Cardboard dust must be kept out of a ball transfer unit, and a little oil kept on its 25.4 mm ball, which turns in every direction at up to 0.8 m/s of box speed. From the unit's seat as datum, the ball's centre is at 22.2 mm; the seal rests on a ledge at 23.6 mm with a 26.4 mm opening, under a cover whose inside slopes down from about 27 mm high at 13.3 mm radius to 26 mm at 16 mm radius. Its drag should stay near 0.3 N a ball, and 40,000 are needed each year.

The seal has to touch a ball that turns every way, hold oil and hardly drag. Soft wool felt does all three, and a plain ring needs only one stroke of a steel-rule die.

The ring is 3 mm thick, with a 24.6 mm bore. At the ledge, 1.4 mm above the ball's centre, the ball's radius is 12.62 mm, so the felt is pressed out by 0.32 mm a side. Higher up the ball curves away from it, so only the lower part of the bore rubs. The 0.3 N drag is an estimate to be tested.

The outside is 32 mm. At that radius there is 2.4 mm between ledge and cover, so the rim is squeezed by about a fifth and stays put without glue. The ring is 3.7 mm wide, enough to cut and handle cleanly.

The part in OpenSCAD (millimetres):

```openscad
// Felt wiper. z = 0 is its underside, which lies on the ledge 23.6 mm above the unit's seat.

$fn = 96;

FELT_BORE = 24.6;  // as cut: soft wool felt, SAE F-10, that hugs the ball lightly
FELT_D = 32;  // as cut: the cover pinches its rim on the ledge by a fifth
FELT_T = 3;
eps = 0.01;

difference() {
    cylinder(d = FELT_D, h = FELT_T);
    translate([0, 0, -eps])
        cylinder(d = FELT_BORE, h = FELT_T + 2 * eps);
}
```
